- Covers the top and upper front of a robot's beam, over a belt and a guide rail.
- Datum: the rear edge of the beam channel's lower flange (x, forwards), the channel's top face (z), the inner face of the far end plate (y, towards the near end). The channel's upper flange begins at x 1.5.
- It rests at z 1.2 on a flange along the rear and on a flange at each end.
- M4 nuts lie under the rear flange at x 8, y 7.5 and 326.5. The near end cover's outer face is at y 335.
- Inside, a carriage plate travels with its front at x 79.5; outside, the head begins at x 83.5. The neck between them reaches up to z −51.6.
- The lower cover's edge is at z −59.1; the slot must keep out a 12 mm finger.
- The head also passes above, at z 8.4, with screw heads under it down to z 8.0 from x 12 forwards. The cover must come off with the head in place.
- 400 a year.

The head reaches over the beam, so this cover can't be lifted off. It has to slide out lengthwise, which calls for one constant section: a flat top and a front lip, with a single bend and nothing turned in at the ends.

In 1.2 mm DC01 the lip fits the 4 mm between carriage plate and head, with 1.3 mm free inside and 1.5 mm outside. It hangs to z −50.6, 1 mm above the neck, and leaves an 8.5 mm slot to the lower cover. The lip is 53 mm high and also keeps the front edge straight between its end supports.

The top face lies at z 2.4. Low button heads of 2.2 mm then stay 3.8 mm under the passing head. Two screws at the rear corners are enough, since the flanges carry the rest.

The sheet is laser-cut, bent and powder coated, 334 mm long.

The part in build123d (millimetres):

```python
"""Beam top cover.

x is the brief's. z is up from the bench, with the channel's top face at 361.6.
y runs the other way from the brief's, with the far end plate's inner face at 130.
"""

from build123d import *

COVER_T = 1.2
CLEAR = {3: 3.4, 4: 4.5, 5: 5.5}
HALF_W = 130
BEAM_Z1 = 364
BEAM_D = 82
BEAM_END = -205
TOP_LIP_Z = 311
TOP_SCREWS = [(8, -196.5), (8, 122.5)]
AXES = {"x": (1, 0, 0), "y": (0, 1, 0), "z": (0, 0, 1)}
CUT = Mode.SUBTRACT


def outline(corners):
    """A polygon; a third number rounds that corner."""
    with BuildSketch() as sketch:
        Polygon(*[c[:2] for c in corners], align=None)
        for corner in corners:
            if len(corner) > 2 and corner[2]:
                fillet(sketch.vertices().sort_by_distance((*corner[:2], 0))[0], corner[2])
    return sketch.sketch


def circles(points, d):
    with BuildSketch() as sketch:
        with Locations(*points):
            Circle(d / 2)
    return sketch.sketch


def folded(line, t, r=None, radii=None):
    """The section of a bent sheet, which lies to the left of the line. r: the inside radius; radii: another one at some corners."""
    points = [Vector(*p) for p in line]
    ways = [(b - a).normalized() for a, b in zip(points, points[1:])]
    lefts = [Vector(-w.Y, w.X) for w in ways]
    near, far = [line[0]], [tuple(points[0] + lefts[0] * t)[:2]]
    for k in range(1, len(ways)):
        inside, turns_left = (radii or {}).get(k, r or t), ways[k - 1].cross(ways[k]).Z > 0
        near.append((*line[k], inside + t * turns_left))
        far.append((*tuple(points[k] + (lefts[k - 1] + lefts[k]) * t)[:2], inside + t * (not turns_left)))
    return outline([*near, line[-1], tuple(points[-1] + lefts[-1] * t)[:2], *far[::-1]])


def prism(axis, sketch, a, b, mode=Mode.ADD):
    """Extrudes a sketch along an axis from a to b. The sketch's axes are y z, x z or x y."""
    plane = {"x": Plane.YZ.offset(min(a, b)), "y": Plane.XZ.offset(-min(a, b)), "z": Plane.XY.offset(min(a, b))}[axis]
    extrude(plane * sketch, abs(b - a), dir=AXES[axis], mode=mode)


def drill(axis, points, d, a, b):
    prism(axis, circles(points, d), a, b, CUT)


UNDER_TOP = BEAM_Z1 - COVER_T

with BuildPart() as cover:
    prism("y", folded([(BEAM_D, TOP_LIP_Z), (BEAM_D, BEAM_Z1), (1, BEAM_Z1)], COVER_T), BEAM_END + 1, HALF_W)
    drill("z", TOP_SCREWS, CLEAR[4], UNDER_TOP, BEAM_Z1)

result = cover.part
```
